The front right castor of a driverless vehicle needs a guard that keeps shoes away from its rollers, in front and at the side.

Datums: the vehicle's centre plane, the floor, and the front face of a steel cross member.

- The cross member has M8 threads 228 and 368 mm right of centre, both 43 mm above the floor.
- The castor swivels freely about a point 285 mm right of centre and 145 mm behind the face. It sweeps a radius of 117 mm.
- From 52 mm above the floor upward, a fixed flare has its inner face 413 mm from centre. It ends 200 mm behind the face; beyond it the frame's lower edge is 105 mm above the floor.
- Cover the side to at least 190 mm behind the face.
- Stay between 15 and 80 mm above the floor; the chassis rolls on uneven ground.
- One per vehicle, 20 a year.

Front and side can be one piece, so I bend an L from 3 mm DC01 sheet, laser-cut with its holes. That needs one bend and no weld.

The side leg has little room. The castor sweeps out to 402 mm and the flare begins at 413 mm. The leg occupies 410 to 413 mm, which leaves 8 mm to the rollers and lets it tuck behind the flare. It runs to 265 mm behind the mounting face, because the castor sweeps back to 145 + 117 = 262 mm. A leg that ended at the 190 mm asked for would leave the last 72 mm open at the side, and a shoe could reach the rollers there.

The guard is 54 mm high, from 16 to 70 mm above the floor, so its top overlaps the flare by 18 mm and no gap opens between them. The last 65 mm of the leg lie behind the flare's end. There 105 - 70 = 35 mm stay open below the frame, too low for a shoe's toe. Two 9 mm holes take the M8 screws. The front also has five upright slots, 6 × 40 mm.

CAD program (CadQuery, mm):

```python
"""Right guard."""

import cadquery as cq

SHEET = 3
PLATE = 20
CLEAR = {3: 3.4, 4: 4.5, 5: 5.5, 6: 6.6, 8: 9, 10: 11, 12: 13.5, 16: 17.5}
HALF = 390
STRIP_D = 36
STRIP_LEAD = 10  # a contact strip stands so far proud of the steel below it
CASTOR_Y = -1260
ROCKER_BAY = 125
CROSS_FRONT = CASTOR_Y - ROCKER_BAY - PLATE
GUARD_X = (195, HALF + STRIP_D - STRIP_LEAD - SHEET)
GUARD_Z = (16, 70)
GUARD_REAR = -1140  # 3 behind the castor's sweep
GUARD_SCREWS = [(x, sum(GUARD_Z) / 2) for x in (228, 368)]

x0, x1 = GUARD_X
y1 = GUARD_REAR - CROSS_FRONT

result = (
    cq.Workplane("XY", origin=(0, 0, GUARD_Z[0]))
    .moveTo(x0, -SHEET)
    .lineTo(x1 - 2 * SHEET, -SHEET)
    .tangentArcPoint((x1, SHEET), relative=False)
    .lineTo(x1, y1)
    .lineTo(x1 - SHEET, y1)
    .lineTo(x1 - SHEET, SHEET)
    .tangentArcPoint((x1 - 2 * SHEET, 0), relative=False)
    .lineTo(x0, 0)
    .close()
    .extrude(GUARD_Z[1] - GUARD_Z[0])
)

screw_holes = cq.Workplane("XZ").pushPoints(GUARD_SCREWS).circle(CLEAR[8] / 2).extrude(SHEET)
slots = (
    cq.Workplane("XZ")
    .pushPoints([(x, sum(GUARD_Z) / 2) for x in (272, 296, 320, 344, 386)])
    .slot2D(40, 6, 90)
    .extrude(SHEET)
)

result = result.cut(screw_holes).cut(slots)
```
